On a towed underwater instrument, one piece must join the rear end of the pressure hull to a tail boom and to two 20 mm strut plates, above and below, whose root edges lie 70.4 mm from the hull's axis. Measured from the hull's end face, the hull offers a machined seat of 118 mm diameter running 102 mm forward, and six M6 threads on a 44 mm radius; each strut has M8 cross holes 84 mm from the axis, 20 and 82 mm forward; the boom's flange, just behind the face, is 140 mm square with M10 holes at ±57 mm, a 59.8 mm pilot 4 mm high, and a hole for a 6 mm dowel 57 mm above the axis. In sea water the tail can push sideways with 1 kN, 1,620 mm behind the face, and each strut can load the piece with 3.5 kN; five are needed a year.

The tail's moment, 1 kN x 1.62 m, is the main load. The six M6 screws take it first, for they clamp the hull's end face, and the socket of 118.2 mm, 100 mm deep, has 0.2 mm of play on the hull's seat and bears only once they give. Tipping about the hull's edge, 58 mm from the axis, puts 6.4 kN or 320 MPa on the furthest screw, so they must be of class A4-70, which stands 450 MPa, and fully tightened. They also keep the hull from turning. At five a year a casting pattern does not pay, so it is milled from 6061-T6.

A 12 mm flange closes the socket. The M6 heads sink 7 mm into it, which leaves 5 mm under them and a flat face for the boom. A 60 mm hole centres the boom's pilot, and a dowel hole clocks it.

The forks are 44 mm wide with 20.4 mm slots. Two M8 bolts in double shear carry 3.5 kN at 24 MPa. From the forks the sides slope out to the full 140 mm. That leaves 12.8 mm from each M10 hole's centre to the wall, where the washer needs 10.

The part in CadQuery (millimetres):

```python
"""Rear collar.

z runs aft from the collar's front edge, so that the hull's end face is at z = 100, and y is up.
Names in _Y and _YS are stations along the vehicle, where that face is at 180; names in _Z are heights from the hull's axis.
"""

import cadquery as cq

LEAD_IN = 1
CLEAR = {3: 3.4, 4: 4.5, 6: 6.6, 8: 9, 10: 11, 12: 13}  # clearance holes
HULL_SEAT_D = 118
HULL_SCREW = (6, 20)
HULL_SCREW_R = 44
HULL_SCREW_ANGLES = range(0, 360, 60)
STRUT_T = 20
FORK_W, FORK_ROOT_Z, FORK_TOP_Z, FORK_SLOT, FORK_FILLET = 44, 70, 95, STRUT_T + 0.4, 11  # the slot is milled to suit the plate, and the paint takes most of the play
FORK_BOLT, FORK_BOLT_Z = (8, 65), 84
REAR_FORK_YS = (98, 160)
COLLAR_Y, COLLAR_L, COLLAR_SIDE_Z = 80, 100, 29
COLLAR_BORE = HULL_SEAT_D + 0.2  # bore and seat are left unpainted, and catch the tail's bending if the hull screws give
FLANGE_W, FLANGE_T, FLANGE_CORNER = 140, 12, 12
FLANGE_BOLT, FLANGE_BOLT_AT = (10, 45), 57
PILOT_D = 60
SCREW_BORE, SCREW_SINK = 11, 7  # counterbores for M6
DOWEL, DOWEL_AT, DOWEL_IN = (6, 16), (0, 57), 8  # the boom goes on one way up only


def mirrored(corners):
    return [*corners, *[(-x, y) for x, y in reversed(corners)]]


def flipped(corners):
    return [*corners, *[(x, -y) for x, y in reversed(corners)]]


def fork_slot():
    """The slot for a strut, with its lead-in."""
    half = FORK_SLOT / 2
    return (
        cq.Workplane("XY")
        .polyline(mirrored([(half, FORK_ROOT_Z), (half, FORK_TOP_Z - LEAD_IN), (half + 2 * LEAD_IN, FORK_TOP_Z + LEAD_IN)]))
        .close()
        .extrude(COLLAR_L)
    )


FLANGE_HOLES = [(i * FLANGE_BOLT_AT, j * FLANGE_BOLT_AT) for i in (-1, 1) for j in (-1, 1)]

back = COLLAR_L + FLANGE_T

collar = (
    cq.Workplane("XY")
    .polyline(flipped(mirrored([(FLANGE_W / 2, COLLAR_SIDE_Z), (FORK_W / 2, FORK_ROOT_Z), (FORK_W / 2, FORK_TOP_Z)])))
    .close()
    .extrude(COLLAR_L)
    .edges("|Z")
    .filter(lambda e: abs(abs(e.Center().y) - FORK_ROOT_Z) < 0.01)
    .fillet(FORK_FILLET)
)
flange = (
    cq.Workplane("XY", origin=(0, 0, COLLAR_L))
    .rect(FLANGE_W, FLANGE_W)
    .extrude(FLANGE_T)
    .edges("|Z")
    .fillet(FLANGE_CORNER)
)
bore = (
    cq.Workplane("XZ")
    .polyline([(0, 0), (COLLAR_BORE / 2 + LEAD_IN, 0), (COLLAR_BORE / 2, LEAD_IN), (COLLAR_BORE / 2, COLLAR_L), (PILOT_D / 2, COLLAR_L),
               (PILOT_D / 2, back - LEAD_IN), (PILOT_D / 2 + LEAD_IN, back), (0, back)])
    .close()
    .revolve(360, (0, 0, 0), (0, 1, 0))
)
fork_bolts = (
    cq.Workplane("YZ")
    .pushPoints([(s * FORK_BOLT_Z, y - COLLAR_Y) for s in (-1, 1) for y in REAR_FORK_YS])
    .circle(CLEAR[FORK_BOLT[0]] / 2)
    .extrude(FORK_W, both=True)
)

collar = (
    collar.union(flange)
    .cut(bore)
    .cut(fork_slot())
    .cut(fork_slot().mirror("XZ"))
    .cut(fork_bolts)
)

result = (
    collar.faces(">Z")
    .workplane(origin=(0, 0, back))
    .pushPoints(FLANGE_HOLES)
    .hole(CLEAR[FLANGE_BOLT[0]], FLANGE_T)
    .polarArray(HULL_SCREW_R, 0, 360, len(HULL_SCREW_ANGLES))
    .cboreHole(CLEAR[HULL_SCREW[0]], SCREW_BORE, SCREW_SINK, FLANGE_T)
    .pushPoints([DOWEL_AT])
    .hole(DOWEL[0], DOWEL_IN + 1)
)
```
